The lock of a drone's folding arm has a short push link of adjustable length, and this piece is the link's end at the arm. With the pin's axis as datum, it holds a bush 8 mm outside and 6 mm long, swings in a slot 6.4 mm wide, and has 6.5 mm of room above the pin and 8.8 mm below when locked. An M4 rod of 0.7 mm pitch enters square to the pin; its end starts 5.5 mm from the axis and backs out by 0.7 mm a turn, usually four turns and at most six. The link pushes with 1.5 kN, outdoors; 900 are needed yearly.

All the outline lies in one plane and the slot allows 6.4 mm, so I laser-cut the eye from 6 mm stainless 304 plate, then tap it and ream the bush's seat. The bush does the running, so the steel needn't be hard.

The head has a radius of 5.5 mm round the 8 mm seat, 1 mm less than the room above it. A 6 mm wide neck makes a square section and blends into the head.

The neck ends 13 mm from the pin. At the start the rod is 7.5 mm deep in it; after four turns 4.7 mm are left, still more than the thread's diameter, and after six 3.3 mm. The thread is 8.5 mm deep, which leaves 1 mm beyond the rod's starting place, and the core hole runs through to the bush's seat.

Round the thread, 36 - 12.6 = 23 mm² of the neck remain, so 1.5 kN gives 64 MPa.

The part in CadQuery (millimetres):

```python
"""Coarse eye."""

import cadquery as cq

M4_CORE = 3.3
UNDER_R = 3.25
BUSH_D = 8
EYE_R = 5.5
EYE_T, EYE_NECK, EYE_THREAD = 6, 13, 8.5
ROD_D = 4

eye = (
    cq.Workplane("XY")
    .circle(EYE_R)
    .extrude(EYE_T / 2, both=True)
    .union(
        cq.Workplane("XY").box(EYE_NECK, EYE_T, EYE_T, centered=(False, True, True))
    )
    .edges("|Z and (not >X)")
    .fillet(UNDER_R)
)

eye = eye.faces(">Z").workplane(origin=(0, 0, 0)).hole(BUSH_D)
eye = eye.faces(">X").workplane(origin=(EYE_NECK, 0, 0)).hole(ROD_D, EYE_THREAD)
eye = eye.faces(">X").workplane(origin=(EYE_NECK, 0, 0)).hole(M4_CORE, EYE_NECK)

result = eye
```
